Ten countersunk M4 screws join a robot's forearm to its elbow casting, and they must be hidden and sealed from dust and splashes, yet stay within a fitter's reach. They sit in a neck 95 mm across, their centres 5.5 mm from the casting's 102 mm shoulder, with heads 9 mm wide just below the surface; the forearm's rim, also 102 mm across, faces that shoulder 13.2 mm away. The finished joint should feel smooth to a hand passing over it, nothing loads it but touch, and the yearly need is 500.

A closed ring of EPDM, compression-moulded, can be stretched over the arm and rolled off again without tools. It fills the recess between shoulder and rim: 13.2 mm wide and 3.5 mm thick when fitted.

To grip and seal, it must be smaller than its seat. I mould the bore at 94 mm for the 95 mm neck, a stretch of about 1 %. Rubber keeps its volume, so the ring thins a little as it stretches. The outside is therefore moulded at 101.1 mm, which comes out at 102 mm on the neck, flush with both neighbours. The outer edge toward the forearm has a 0.5 mm chamfer, and a fine groove, 0.6 mm wide and 0.4 deep, runs round the outside.

CAD program (CadQuery, mm):

```python
"""Elbow tube band."""

import math
import cadquery as cq

BAND_STRETCH = 1  # a band is moulded this much under its seat's diameter
LEAD = 0.5  # lead-in chamfer
BAND_THICK = 2
STRIP_THICK = 1.5
BAND_GROOVE = 0.6, 0.4  # width, depth
NECK_LAP = 3  # a neck is this much longer than its coupling's band value; this ring covers all of it

TUBE_GAP = 0.2
d, band = 102, 10
neck_d = d - 2 * (BAND_THICK + STRIP_THICK)
neck = band + NECK_LAP


def moulded_band(fitted):
    """A band at its moulded size, from its section as fitted. Rubber keeps its volume, so stretched onto its neck it lies flush with the housing."""
    gain = (neck_d ** 2 - (neck_d - BAND_STRETCH) ** 2) / 4
    points = [(math.sqrt(r ** 2 - gain), z) for r, z in fitted]
    return cq.Workplane("XZ").polyline(points).close().revolve(360, (0, 0), (0, 1))


def band_groove(r, z):
    width, depth = BAND_GROOVE
    return (r, z - width / 2), (r - depth, z), (r, z + width / 2)


r, neck_r, top = d / 2, neck_d / 2, neck + TUBE_GAP

result = moulded_band([
    (neck_r, 0),
    (r, 0),
    *band_groove(r, neck - 4.5),
    (r, top - LEAD),
    (r - LEAD, top),
    (neck_r, top),
])
```
